Keep dust, and anything a person might push in, out of the seam at a robot's shoulder joint. Two flat aluminium faces turn against each other there, 1.5 mm apart; both barrels are 156 mm in outside diameter, a fixed flange of 147 mm diameter stands inside the seam, and the moving face begins at 149 mm. The joint turns up to 150° each way at 120°/s, runs two shifts a day without lubrication at the seam, must not be slowed noticeably, and is built 200 times a year.

The seam rubs at about 0.0755 m × 2.1 rad/s = 0.16 m/s, dry. A rubber lip would drag and want grease; felt runs dry, presses lightly and follows small errors in the faces.

I take 2 mm felt. In the 1.5 mm gap it is squeezed by a quarter, which keeps it in touch with the moving face.

The inside is 147.2 mm, so the fixed flange centres the ring while it is bonded to the fixed face. The outside is 155 mm, 0.5 mm within the barrels, so the felt shows only as a thin line and does not catch a cloth. The moving face covers 3 mm of the ring's 3.9 mm width.

A flat ring is cut by laser from sheet, without a die.

CAD program (CadQuery, mm):

```python
"""Seam ring 32."""

import cadquery as cq

FELT = 2
od = 147


def seam_ring_sizes(od):
    return od + 0.2, od + 8


inner_d, outer_d = seam_ring_sizes(od)

result = cq.Workplane("XY").circle(outer_d / 2).circle(inner_d / 2).extrude(FELT)
```
